A crossed roller bearing carries the output of a robot joint. Its inner ring has to be held against a shoulder on the aluminium hub, and this part does that from behind.

- The hub ends in an M60 × 1 thread 4.9 mm long, which stops 0.2 mm short of the bearing's rear face.
- The inner ring is 60 mm in bore and 73.7 mm outside. The outer ring starts at 74.7 mm and stands still.
- The flexing floor of the gear cup lies 6 mm behind the bearing and must not be touched.
- Tilting loads push on the part with up to 6 kN along the axis.
- It is tightened once on the bench, from behind the hub, and must not work loose.

Number needed: 300 a year.

Six millimetres is all the depth there is, so the part is a plain threaded ring 5 mm thick, which leaves 1 mm to the gear cup. Its outside is Ø72. That keeps it on the inner ring, 1.3 mm in radius clear of the outer ring.

About four turns of thread engage. They carry the 8 kN to which the ring is tightened and, at worst, the whole 6 kN on top. They then shear with roughly 14000 / (π × 60 × 4 × 0.5) = 37 MPa, so strength is no problem even in the aluminium of the hub. I still take C45 steel, turned and blackened, because the spanner's pins bear on the edges of small holes and would bruise aluminium.

The two holes are Ø2.5, opposite each other on Ø66, the middle of the ring's face. They take a pin spanner from behind, where a hexagon would find no room. The ring must press on the bearing with more than the 6 kN, or the inner ring lifts off its shoulder under load and works the thread loose. I take 8 kN. With a friction of 0.15 that needs about 8 × (0.2 + 0.15 × (34 + 33)) = 82 N m, where 0.2 mm stands for the pitch, 34 mm for the thread and 33 mm for the face. Each pin of the spanner then pushes with 82 / 0.066 = 1240 N, so the pins must be hardened and fill their holes. Thread lock secures the tightened ring.

The part in CadQuery (millimetres):

```python
"""Large lock ring."""

import cadquery as cq

EDGE = 0.4  # broken edge

ROLLER = (60, 90, 13)  # crossed roller bearing
LOCK_RING, LOCK_RING_R = 5, 36

SPANNER_HOLE_D = 2.5

ring = (
    cq.Workplane("XY")
    .circle(LOCK_RING_R)
    .circle(ROLLER[0] / 2)
    .extrude(LOCK_RING)
    .faces("|Z")
    .edges()
    .chamfer(EDGE)
    .faces(">Z")
    .workplane()
    .polarArray((ROLLER[0] / 2 + LOCK_RING_R) / 2, 0, 360, 2)
    .hole(SPANNER_HOLE_D)
)

result = ring
```
